- Carries small control devices at the top of a 19-inch rack, held at the front only.
- Datum: lower edge of its height unit, at the front of the rack rails.
- Rails: M6 threads 465 mm apart, at heights 6.35 and 38.1. Clear opening between them: 450 mm.
- Room: from 40 mm below the datum to 164 mm above it, 300 mm deep.
- Devices, width × depth × height, each with two M4 threads underneath in line with its depth: power supply 130 × 150 × 62, threads 100 apart, 1.5 kg; wheel controller 110 × 110 × 84, 73.3 apart, 0.6 kg; safety controller 90 × 110 × 92, 73.3 apart, 0.45 kg. Terminals face forward and stand out 10 mm.
- A circuit board, 180 × 90, on M3 standoffs at 170 × 80.
- A self-adhesive cable duct, about 60 mm high, sticks on the front.
- Dry, indoors. Ten a year.

One sheet with one bend does this: a front flange that screws to the rails, and a tray running back from its top edge. I use 3 mm DC01, laser cut and bent.

The tray is 260 mm deep and 444 mm wide, so it passes the 450 mm opening. The flange spreads to 482.6 mm as ears for the four M6 screws. Devices and the tray's own 2.7 kg give about 6 N m at the bend. Over a section modulus of 444 × 3² / 6 = 666 mm³ that is 9 MPa, so it needs no side walls.

The tray's top lies at 51.5 mm, which makes the flange tall enough to back most of the duct. The tallest device then ends at 143.5 mm, inside the 164 available. All three devices line up 20 mm behind the rail face, with their terminals toward the duct. The board sits behind the two smaller ones, on threads tapped straight into the tray.

CAD program (build123d, mm):

```python
"""Rack shelf."""

import math
from functools import cache
from typing import NamedTuple
from build123d import *

DOWN = (Align.CENTER, Align.CENTER, Align.MAX)
LEAD_IN = 0.5  # chamfer on bores, spigots and shaft ends
UNC14, UNC38 = 6.35, 9.525  # camera threads 1/4-20 and 3/8-16, ISO 1222
PITCH = {UNC14: 1.27, UNC38: 1.588, 3: 0.5, 4: 0.7, 5: 0.8, 6: 1, 8: 1.25, 10: 1.5, 12: 1.75, 16: 2}
CLEARANCE = {UNC38: 10.2, 3: 3.4, 4: 4.5, 5: 5.5, 6: 6.6, 8: 9, 10: 11, 12: 13.5, 16: 17.5}
DOWEL_SLOT = (2, 0.02)  # play of a dowel in its slot: along and across


class Holes(NamedTuple):
    """Equal holes that go into a face."""
    face: Plane
    at: list
    d: float
    depth: float
    thread: float = 0  # length of the metric thread of size d
    pitch: float = 0
    fit: bool = False  # reamed or bored, with a lead-in
    flat: bool = False  # a counterbore or spot face


class DowelSlot(NamedTuple):
    """A slot that points at the face's origin. A pilot or a first dowel on that line centres the piece, and the dowel in the slot only clocks it."""
    face: Plane
    at: tuple
    d: float
    depth: float

    outline = property(lambda f: slot(f.d + DOWEL_SLOT[0], f.d + DOWEL_SLOT[1], *f.at, math.degrees(math.atan2(f.at[1], f.at[0]))))


def top(z, x=0, y=0):
    return Plane((x, y, z), (1, 0, 0), (0, 0, 1))


def under(z, x=0, y=0):
    return Plane((x, y, z), (1, 0, 0), (0, 0, -1))


def end_on(x, side, y=0, z=0):
    """A face that looks along x to that side, with z as its second coordinate."""
    return Plane((x, y, z), (0, side, 0), (side, 0, 0))


def corners(dx, dy, x=0, y=0):
    return [(x + i * dx / 2, y + j * dy / 2) for i, j in ((1, 1), (-1, 1), (-1, -1), (1, -1))]


def tapped(face, at, m, length, through=False, pitch=None):
    pitch = pitch or PITCH[m]
    return Holes(face, at, m, length if through else math.ceil(length + 2.5 * pitch), length, pitch)


def clear(face, at, m, depth):
    return Holes(face, at, CLEARANCE[m], depth)


def tap_drill(holes):
    return round(holes.d - holes.pitch + 0.001, 1)


def cut(*features):
    """Takes holes, slots and recesses out of the part that is being built."""
    for f in features:
        if isinstance(f, DowelSlot):
            extrude(f.face * Face(f.outline.wire().offset_2d(LEAD_IN)), amount=2 * LEAD_IN, dir=-f.face.z_dir, taper=45, mode=Mode.SUBTRACT)
        if not isinstance(f, Holes):
            extrude(f.face * f.outline, amount=f.depth, dir=-f.face.z_dir, mode=Mode.SUBTRACT)
            continue
        with Locations(*[f.face.location * Pos(*p) for p in f.at]):
            Cylinder(f.d / 2, f.thread or f.depth, align=DOWN, mode=Mode.SUBTRACT)
            if f.thread and f.depth > f.thread:
                Cylinder(tap_drill(f) / 2, f.depth, align=DOWN, mode=Mode.SUBTRACT)
            if f.fit:
                Cone(f.d / 2 - LEAD_IN, f.d / 2 + LEAD_IN, 2 * LEAD_IN, align=DOWN, mode=Mode.SUBTRACT)


def slot(length, wide, x=0, y=0, angle=0):
    with BuildSketch() as outline:
        with Locations((x, y)):
            SlotOverall(length, wide, rotation=angle)
    return outline.sketch


def block(x, y, z, r=0, mode=Mode.ADD, along=Axis.Z):
    """Adds a block from limit to limit, with the edges along one axis rounded."""
    solid = between(sorted(x), sorted(y), sorted(z))
    add(solid.fillet(r, solid.edges().filter_by(along)) if r else solid, mode=mode)


def between(x=(-600, 600), y=(-600, 600), z=(-600, 1200)):
    return Solid.make_box(x[1] - x[0], y[1] - y[0], z[1] - z[0], Plane((x[0], y[0], z[0])))


class Sheet(NamedTuple):
    """Bent sheet: the middle line (x, z) of its section, thickness, inside radius, and its length along y."""
    path: list
    t: float
    r: float
    length: float


def fold(sheet):
    """Adds the bent sheet, centred on y = 0, to the part that is being built."""
    with BuildSketch() as section:
        with BuildLine():
            FilletPolyline(*sheet.path, radius=sheet.r + sheet.t / 2)
        trace(line_width=sheet.t)
    extrude(Plane.XZ * section.sketch, amount=sheet.length / 2, both=True)


STOP_BOARD = (180, 90)
BOARD_MARGIN = 5  # edge to screw


def board_holes(size, x=0, y=0):
    return corners(size[0] - 2 * BOARD_MARGIN, size[1] - 2 * BOARD_MARGIN, x, y)


RACK_U = 44.45
RACK_HOLES = 465
RACK_EARS = 482.6
RACK_BODY = 444
RACK_HOLE_Z = (6.35, 38.1)
RACK = {"controller": (0, 12, 420), "patch": (12, 1, 60), "computer": (13, 4, 480), "shelf": (18, 1, 260)}  # lowest unit, units, depth


def rack_screws(unit):
    units = RACK[unit][1]
    return [(side * RACK_HOLES / 2, z) for side in (-1, 1) for z in (RACK_HOLE_Z[0], (units - 1) * RACK_U + RACK_HOLE_Z[1])]


SHELF_TOP = RACK_U + 7
RACK_SHELF = Sheet([(1.5, 0.4), (1.5, SHELF_TOP - 1.5), (-RACK["shelf"][2], SHELF_TOP - 1.5)], 3, 3, RACK_EARS)  # x out of the rack, z up
DEVICES = {"supply": (-140, -95, (130, 150, 62)), "wheels": (45, -75, (110, 110, 84)), "safety": (160, -75, (90, 110, 92))}  # y and x on the shelf; wide, deep, high
STOP_BOARD_AT = (-205, 60)


def device_holes(name):
    return tapped(under(0), [(-DEVICES[name][2][1] / 3, 0), (DEVICES[name][2][1] / 3, 0)], 4, 8)


SHELF_STUDS = tapped(top(SHELF_TOP), [(STOP_BOARD_AT[0] + v, STOP_BOARD_AT[1] + u) for u, v in board_holes(STOP_BOARD)], 3, RACK_SHELF.t, through=True)


@cache
def make_rack_shelf():
    with BuildPart() as shelf:
        fold(RACK_SHELF)
        for side in (-1, 1):
            block((-400, 10), (side * RACK_BODY / 2, side * 300), (RACK_U - 0.4, 100), mode=Mode.SUBTRACT)
        cut(clear(end_on(RACK_SHELF.t, 1), rack_screws("shelf"), 6, RACK_SHELF.t), SHELF_STUDS,
            *[clear(top(SHELF_TOP, x, y), device_holes(name).at, 4, RACK_SHELF.t) for name, (y, x, _) in DEVICES.items()])
    return shelf.part


result = make_rack_shelf()
```
